- Takes the air of a robot vacuum's fan to the grille in its tail.
- Datum: fan axis at the rear end of the fan's ABS holder; y backwards, z up.
- Holder: round end, Ø55.4, to be cemented to.
- Fan: reaches back to y 20, Ø34. Its lead, 3.6 wide, leaves at y 3, up and to −x at 45°.
- Foam silencer: 8 thick, y 30 to 38, held by the duct.
- Tail wall: inner radius 170.9 at z −20 and 170.5 at z 13, about a point 110 ahead of the datum. Grille: x ±22.6, z 4 to 11; within x ±12.2 it reaches down to z −18.
- Ribs on that wall: x ±22, 1.2 thick at their lower end and 1.7 at z 14, y 56 to 60, from z −8 up to the roof.
- Keep clear: chassis floor z −29; a lead on it at y 30, up to z −26.6; receiver above z 14.6, from y 54; three 3 mm hoses that cross above at y 20, 29.5 and 36, down to z 25.5, 21.8 and 22.5; tank and pump beyond x ±30.
- Warm air; 300,000 a year.

The duct starts round and has to slip between a receiver above and a lead below. I keep the 55.4 mm round section and cut it with two sloping planes: the floor rises by 8.5 mm and the roof falls by 16.5 mm on the way back. The wide middle stays open, so the end still covers the whole grille. With a fall of 16 mm the roof would have no room under the receiver: at y 54 it would stand at z 14.6, just where the receiver begins. The last 0.5 mm leaves 0.45 mm there, and the inside still reaches the grille's top edge.

It is ABS, like the fan's holder, so it can be cemented. Two ears at the sides reach 2.5 mm over the holder's end, with a little over 0.1 mm of play, and centre the joint. Walls are 1.5 mm thick, as they carry only air and foam.

The section narrows backwards throughout, so the core draws out at the front and the silencer is pushed in the same way until it wedges.

The rear end follows the tail wall at 1.1 mm at the bottom and 0.7 mm at the top, as the wall leans in. Two slots in the roof pass the wall's ribs, and a notch in the front edge takes the fan's lead.

The part in FreeCAD (millimetres):

```python
"""Exhaust duct. Takes the fan's air through the silencer to the grille in the tail.

The origin lies 110 ahead of the brief's datum and 50 below it; the axes run the same way.
"""

import math
import FreeCAD as App
import Part
from FreeCAD import Vector

WALL = 2
DRAFT = 0.6
BODY_R = 173
HEIGHT = 81
FAN_Z = 50
EXHAUST_D, EXHAUST = 55.4, [(110, 21, 79), (170, 29.5, 62.5)]  # a round duct between a floor and a roof that close in: y and their heights
CONTACT_X = 22


def polar(r, angle, about=(0, 0)):
    return about[0] + r * math.cos(math.radians(angle)), about[1] + r * math.sin(math.radians(angle))


def taper(length, draft):
    return abs(length) * math.tan(math.radians(draft))


def poly(*points):
    return Part.Face(Part.makePolygon([Vector(*p) for p in points + points[:1]]))


def rect_prism(x0, x1, z0, z1, a, b, draft):
    """A rectangle at y = a, drawn to y = b; draft narrows it on the way."""
    wires = []
    for y, d in ((a, 0), (b, taper(b - a, draft))):
        wires.append(poly((x0 + d, y, z0 + d), (x1 - d, y, z0 + d), (x1 - d, y, z1 - d), (x0 + d, y, z1 - d)).OuterWire)
    return Part.makeLoft(wires, True, True)


def ear(bore, d, start, end, a, b, draft):
    """A piece of a ring about the fan's axis, from y = a to y = b; draft narrows it on the way."""
    t = taper(b - a, draft)
    profile = poly((0, a, FAN_Z + bore / 2), (0, a, FAN_Z + d / 2), (0, b, FAN_Z + d / 2 - t), (0, b, FAN_Z + bore / 2 + t))
    ring = profile.revolve(Vector(0, 0, FAN_Z), Vector(0, 1, 0), 360)
    (x0, z0), (x1, z1) = [polar(60, angle, (0, FAN_Z)) for angle in (start, end)]
    # sliding the wedge along its middle line brings both its sides in by t
    dx, dz = polar(t / math.sin(math.radians((end - start) / 2)), (start + end) / 2)
    wedge = poly((0, a, FAN_Z), (x0, a, z0), (x1, a, z1)).extrude(Vector(dx, b - a, dz))
    return ring.common(wedge)


def exhaust_mass(inset):
    (front, floor, roof), (back, low, high) = EXHAUST
    r, length = EXHAUST_D / 2 - inset, back - front
    tube = Part.makeCone(r, r - taper(length, DRAFT), length, Vector(0, front, FAN_Z), Vector(0, 1, 0))
    side = poly((-40, front, floor + inset), (-40, back, low + inset), (-40, back, high - inset), (-40, front, roof - inset))
    return tube.common(side.extrude(Vector(80, 0, 0)))


front, back = EXHAUST[0][0], EXHAUST[1][0]
duct = exhaust_mass(0).common(Part.makeCylinder(BODY_R - WALL - 1.2, HEIGHT))

ears = []
for bore, end in ((EXHAUST_D - 1, front + 2.5), (EXHAUST_D + 0.3, front - 2.5)):  # two ears centre it on the fan's holder
    for start, stop in ((-30, 30), (150, 210)):
        ears.append(ear(bore, EXHAUST_D + 3.2, start, stop, front, end, 1))
duct = duct.multiFuse(ears).removeSplitter()

duct = duct.cut(exhaust_mass(1.5))

lead = rect_prism(20, 40, -2.2, 2.2, front, front + 6, DRAFT)  # the fan's lead
lead = lead.rotated(Vector(0, 0, 0), Vector(0, -1, 0), 135).translated(Vector(0, 0, FAN_Z))
duct = duct.cut(lead)

for x in (CONTACT_X, -CONTACT_X):  # for the tail wall's ribs
    duct = duct.cut(rect_prism(x - 1.2, x + 1.2, FAN_Z, HEIGHT, 165, back, -DRAFT))

result = duct.removeSplitter()
Part.show(result)
```
